- Takes the torque from a servo's output disc and passes it to a sliding coupling piece above, in the turning joint of a robot finger.
- Datum: the output axis and the output disc's face.
- Output disc: 20.5 mm across, with a centre boss 8 mm wide and 2 mm high, and eight M2 threads on a 16 mm circle, from 0° every 45°.
- Coupling piece: 26 mm across, its flat underside slides at 4.5 mm. A tongue under it, 4.97 mm wide and 2.8 mm high, lies across the axis at 135°. The piece's 14 mm bore, through which the guide's wires go up, parts the tongue in two and keeps it clear of the boss.
- A wire guide, 5.7 mm wide and 3.8 mm high, enters from the rim at 225°. It has a round boss of 7.2 mm, centred 9.3 mm from the axis.
- Torque: 3.0 N m peak, both ways.
- Room: 36 mm round opening.
- Ten a year.

This small disc has to give up much of its area to a groove and a slot, so the screws decide the layout. I use the four threads at 0°, 90°, 180° and 270°, which lie 45° from both cuts. Each carries 3.0 / (4 × 0.008) = 94 N.

The disc is 26 mm across, like the piece that slides on it, and 4.5 mm high. A reamed 8.05 mm bore centres it on the boss. Heads sink 2.2 mm, just below the sliding face.

The groove is 5 mm wide and 3 mm deep, which gives the tongue 0.03 mm of play. The slot is 5.9 mm wide with a 7.4 mm pocket, so the guide drops in and cannot be pulled outward. The wall between slot and screw head is only 0.6 mm, the thinnest place.

It is turned from 6061-T6 bar and stays on the bar for milling, since a ring this thin is hard to hold once it is cut open.

The model, in build123d:

```python
"""Output spacer. The coupling's driving half. It sits on the horn's boss; its slot takes the lead guide, which the round pocket keys."""

from build123d import *

PLATE_T = 5
FOOT_H = 6
POST_H = 40
FLOOR = FOOT_H + PLATE_T  # top of the bottom plate
DECK = FLOOR + POST_H + PLATE_T  # top of the frame plate
CLEAR = {2: 2.2, 2.5: 2.8, 3: 3.4, 4: 4.5}  # clearance holes
LEAD_IN = 0.3  # chamfer on the rims of the disc and its bore
CASE_T = 34
HORN_PROUD = 2
HORN_PCD = 16
HORN_FACE = CASE_T / 2 + HORN_PROUD
COLLAR_D = 29
RECESS = 1.5
PILOT_H = 3
BEARING_Z = DECK - RECESS + PILOT_H
ROLL_HORN_Z = FLOOR + CASE_T / 2 + HORN_FACE
COUPLING_D, COUPLING_T, COUPLING_FLOAT = 26, 2.5, 0.5
GROOVE_W = 5
GROOVE_H = 3
GROOVE_TURN = 135
CLAMP_FLANGE = GROOVE_H
SPACER_H = BEARING_Z - CLAMP_FLANGE - COUPLING_FLOAT - COUPLING_T - ROLL_HORN_Z
SPACER_BORE, SPACER_SINK, SPACER_SLOT_TURN = 8.05, 2.2, GROOVE_TURN + 90
HUB_SINK_D = 4.2
HUB_SCREWS = 4
DUCT_W = 4.1
DUCT_WALL = 0.8
DUCT_PLAY = 0.2
DUCT_KEY_D = 7.2
DUCT_KEY_X = 9.3
SPACER_SLOT_W, SPACER_POCKET_D = DUCT_W + 2 * DUCT_WALL + DUCT_PLAY, DUCT_KEY_D + DUCT_PLAY
UP, DOWN = (Align.CENTER, Align.CENTER, Align.MIN), (Align.CENTER, Align.CENTER, Align.MAX)


def at(frame, x=0.0, y=0.0, z=0.0):
    """A point of a frame, in the frame that holds it."""
    return (frame * Pos(x, y, z)).position


def around(frames, *points):
    """The same points in each of the frames, in plan."""
    return [(at(f, *p).X, at(f, *p).Y) for f in frames for p in points]


def ring(diameter, count):
    return around([Rot(0, 0, k * 360 / count) for k in range(count)], (diameter / 2, 0))


with BuildPart() as spacer:
    Cylinder(COUPLING_D / 2, SPACER_H, align=UP)
    Hole(SPACER_BORE / 2)
    chamfer(spacer.edges().filter_by(GeomType.CIRCLE), LEAD_IN)
    with Locations([(*p, SPACER_H) for p in ring(HORN_PCD, HUB_SCREWS)]):
        CounterBoreHole(CLEAR[2] / 2, HUB_SINK_D / 2, SPACER_SINK)
    with Locations(Pos(0, 0, SPACER_H) * Rot(0, 0, GROOVE_TURN)):
        Box(COLLAR_D, GROOVE_W, GROOVE_H, align=DOWN, mode=Mode.SUBTRACT)
    with Locations(Rot(0, 0, SPACER_SLOT_TURN)):
        Box(COLLAR_D, SPACER_SLOT_W, SPACER_H, align=(Align.MIN, Align.CENTER, Align.MIN), mode=Mode.SUBTRACT)
        with Locations((DUCT_KEY_X, 0)):
            Hole(SPACER_POCKET_D / 2)

result = spacer.part
```
